The operator of a hand-cranked workshop machine holds this piece while it turns on a fixed steel pin. From the crank arm's face the pin has a 10 mm shank, 56.6 mm long, then a head 13 mm wide and 5 mm thick, which keeps the piece on and should not touch the palm. Hands are often oily, the push reaches 175 N, and 600 are wanted each year.

A moulded phenolic grip, in black bakelite, stands up to oil and needs no finishing.

Its 62 mm length just covers the pin's head. That takes about three fingers, which I accept for short runs. The outside widens from 13.5 mm at the arm to 18 mm at 38 mm. From there ten flats run to the end, narrowing by 0.6° a side. The widest place is thus the mould's parting line, and both halves draw off cleanly.

The bore starts at 10.3 mm and opens by the same 0.6° toward the outer end, so a single core pulls out that way. A recess of 13.6 mm, 6 mm deep, takes the head with 0.3 mm of play all round. The grip therefore runs on the shank near the arm and on the head at the far end. The walls are thinnest at the two ends, at about 1.6 mm.

CAD program (CadQuery, mm):

```python
"""Grip."""

from math import radians, tan
import cadquery as cq

FLOAT = 0.3
GRIP_L, GRIP_ROOT, GRIP_D, GRIP_CONE, GRIP_FACETS, GRIP_DRAFT = 62, 13.5, 18, 38, 10, 0.6
SPINDLE_D, SPINDLE_HEAD, SPINDLE_HEAD_L = 10, 13, 6  # inside the grip


def turned(section):
    return (
        cq.Workplane("XZ")
        .polyline([(0, section[0][1]), *section, (0, section[-1][1])])
        .close()
        .revolve(360, (0, 0), (0, 1))
    )


def grip_bore():
    recess, draft = GRIP_L - SPINDLE_HEAD_L, tan(radians(GRIP_DRAFT))
    shank, head = (SPINDLE_D + FLOAT) / 2, SPINDLE_HEAD / 2 + FLOAT
    return turned([(shank, 0), (shank + recess * draft, recess), (head, recess), (head + SPINDLE_HEAD_L * draft, GRIP_L)])


facets = (
    cq.Workplane("XY", origin=(0, 0, GRIP_CONE))
    .polygon(GRIP_FACETS, GRIP_D + 0.4)
    .extrude(GRIP_L - GRIP_CONE, taper=GRIP_DRAFT)
)
rounds = (
    cq.Workplane("XY", origin=(0, 0, GRIP_CONE))
    .circle(GRIP_D / 2)
    .extrude(GRIP_L - GRIP_CONE, taper=GRIP_DRAFT)
)

grip = (
    turned([(GRIP_ROOT / 2, 0), (GRIP_D / 2, GRIP_CONE)])
    .union(facets.intersect(rounds))
    .cut(grip_bore())
)

result = grip
```
